- A sloping plastic strut holds up the front boom of an underwater vehicle. This part is the pivot at the strut's upper end.
- Datum: outer face of a vertical aluminium end plate, 9.5 mm thick, with a 13 mm hole for an M12 bolt.
- Strut: laminate tube, 45 mm across with a 4 mm wall, cross-drilled 20 mm. Its near side lies 3 mm off the datum. A 37 mm washer under the bolt's head keeps it on.
- There is no support on the far side, so the pivot stands out alone.
- Load: 1.1 kN along the strut, from a lift at twice the weight together with a 300 N knock at the boom's tip.
- The strut must not be squeezed, and must find its own angle at assembly.
- Sea water to 100 m.
- Six a year.

A pivot held at one end only is a bending job. The load acts in the middle of the strut, 25.5 mm from the plate, and gives 1.1 kN × 25.5 mm = 28 N m. In a 19.8 mm pin with a 12.5 mm bore that is about 44 MPa. Acetal would creep under this and under the bolt, and the clamp would slacken. Stainless 316 keeps both, so I turn the part from bar and passivate it.

The bolt draws a 32 mm flange hard against the plate, so the trunnion takes the bending as if it were one piece with it. The flange is 3 mm thick and sets the strut's distance.

The whole part is 48.5 mm long, half a millimetre more than flange and strut together. The washer therefore lands on metal, and the tube is never squeezed. With 0.2 mm of play in its 20 mm holes the strut can turn to its angle. A small chamfer helps the pin into the tube.

The part in build123d (millimetres):

```python
"""Strut trunnion. Its bolt draws it hard against the beam's end plate, so that it takes the strut's bending."""

from build123d import *

LEAD_IN = 0.5  # chamfer round the pin's free end
POST = 70
POST_Y = 345
BOOM_D = 45
BOOM_Y = POST_Y
BUSH_D, BUSH_PLAY, BUSH_FLANGE_D, BUSH_FLANGE, BUSH_BORE = 20, 0.2, 32, 15.5, 12.5
STRUT_Y = BOOM_Y + BOOM_D + BUSH_FLANGE
TRUNNION_FLANGE = STRUT_Y - BOOM_D / 2 - POST_Y - POST / 2
TRUNNION_L = TRUNNION_FLANGE + BOOM_D + 0.5  # the bolt clamps metal only, and the strut has this end play
Z = Vector(0, 0, 1)
UP = (Align.CENTER, Align.CENTER, Align.MIN)


def rims(builder, z, diameter=None):
    """The round edges about the z axis at that height."""
    edges = builder.edges().filter_by(GeomType.CIRCLE).filter_by(lambda e: (e.arc_center - Z * z).length < 1e-4)
    return edges.filter_by(lambda e: diameter is None or abs(2 * e.radius - diameter) < 1e-4)


def step(diameter, z0, z1, mode=Mode.ADD):
    """One diameter of a turned piece, between two heights."""
    with Locations((0, 0, z0)):
        Cylinder(diameter / 2, z1 - z0, align=UP, mode=mode)


with BuildPart() as trunnion:
    step(BUSH_FLANGE_D, 0, TRUNNION_FLANGE)
    step(BUSH_D - BUSH_PLAY, TRUNNION_FLANGE, TRUNNION_L)
    chamfer(rims(trunnion, TRUNNION_L), LEAD_IN)
    Hole(BUSH_BORE / 2)

result = trunnion.part
```
